Last gear of a small three-stage reducer, fixed on the axle that drives a toy robot's wheels.

- Ratio of this stage: 3.8 to 1, from a 10-tooth pinion of module 0.5, 20 degrees, shifted out by 0.3 module. Centre distance 12 mm.
- Axle: steel, with a knurled seat 2.4 mm across that begins at a collar 3.6 mm across. The axle's 2 mm end, knurled, has to pass through the gear first.
- Measured from the collar's face, the pinion's teeth run from 3.0 to 6.8 mm. At 6.8 mm a larger wheel on the pinion's shaft begins, and it overhangs this gear.
- Output torque: 31 mN m running, 160 mN m with the motor stalled.
- Greased, indoors, reversing often.
- 200,000 are needed a year.

The ratio gives 38 teeth. They are shifted in by 0.3 module, to match the pinion's shift and keep the 12 mm centres.

The teeth are 2.6 mm wide and lie 3.5 to 6.1 mm from the collar, inside the pinion's width at both ends and 0.7 clear of the wheel above. At stall the tooth force is 160 / 9.5 = 17 N, roughly 40 MPa at the root of one tooth. Acetal takes that, and runs well on acetal with grease.

A gear 2.6 mm thick would sit poorly on its own, so a 6 mm hub fills the space down to the collar and makes the bore 6.1 mm long. The bore is 2.32 mm: tight on the 2.4 seat, yet loose over the knurled end. A chamfer at the hub's mouth starts it.

The pin gate sits on the flat face over the hub, away from the teeth.

CAD program (FreeCAD, mm):

```python
"""Axle gear. Z = 0 is its flat face; the hub points to -Z and ends on the axle's collar at Z = -6.1."""

import FreeCAD as App
import Part
from FreeCAD import Vector
from math import acos, cos, degrees, pi, radians, sin, tan

PIN_DRAFT = 0.6  # on the hub; the bore is straight
LEAD_IN = 0.3  # chamfer at the mouth of a bore


def polar(r, angle):
    return Vector(r * cos(radians(angle)), r * sin(radians(angle)), 0)


def post(at, d, z0, z1, draft=PIN_DRAFT):
    """A round boss or core pin, d across at z0; it narrows toward z1, or widens if draft is negative."""
    high = abs(z1 - z0)
    way = Vector(0, 0, 1 if z1 > z0 else -1)
    return Part.makeCone(d / 2, d / 2 - high * tan(radians(draft)), high, Vector(at[0], at[1], z0), way)


def lead_in(at, d, z, way=1):
    """The chamfer at the mouth z of a bore that runs on toward way x Z."""
    return post(at, d + 2 * LEAD_IN + 0.2, z - way * 0.1, z + way * (LEAD_IN + 0.15), 45)


SHAFT = 2
SHAFT_PRESS = 1.92
MODULE = 0.5
AXLE_TEETH = 38
SHIFT, BACKLASH = 0.3, 0.12  # pinions are shifted out and wheels in
FACE = 2.6
AXLE_HUB, GEAR_SEAT = 3.5, 2.4  # the axle gear's hub; its seat is thicker than the axle's knurled ends, which its bore passes


def teeth_sketch(teeth):
    """Involute teeth of 20 degrees; one points along +X."""
    shift, pitch = -SHIFT, MODULE * teeth / 2
    base, root, tip = pitch * cos(radians(20)), pitch + MODULE * (shift - 1.25), pitch + MODULE * (shift + 0.95)
    involute = lambda r: tan(acos(min(base / r, 1))) - acos(min(base / r, 1))
    half = lambda r: degrees((pi / 2 + 2 * shift * tan(radians(20)) - BACKLASH / MODULE / 2) / teeth + involute(pitch) - involute(r))
    radii = root, (max(base, root) + tip) / 2, tip
    edges = []
    for k in range(teeth):
        rising, falling = ([polar(r, 360 * k / teeth + way * half(r)) for r in radii] for way in (-1, 1))
        following = polar(root, 360 * (k + 1) / teeth - half(root))
        edges += [
            Part.Arc(*rising).toShape(),
            Part.LineSegment(rising[2], falling[2]).toShape(),
            Part.Arc(*falling[::-1]).toShape(),
            Part.LineSegment(falling[0], following).toShape(),
        ]
    return Part.Face(Part.Wire(edges))


def make_axle_gear():
    end = -FACE - AXLE_HUB
    gear = teeth_sketch(AXLE_TEETH).extrude(Vector(0, 0, -FACE))
    gear = gear.fuse(post((0, 0), 6, -1, end))
    bore = Part.makeCylinder((GEAR_SEAT - SHAFT + SHAFT_PRESS) / 2, FACE + AXLE_HUB + 2, Vector(0, 0, end - 1))
    gear = gear.cut(bore)
    gear = gear.cut(lead_in((0, 0), GEAR_SEAT - 0.1, end))
    return gear.removeSplitter()


result = make_axle_gear()
Part.show(result)
```
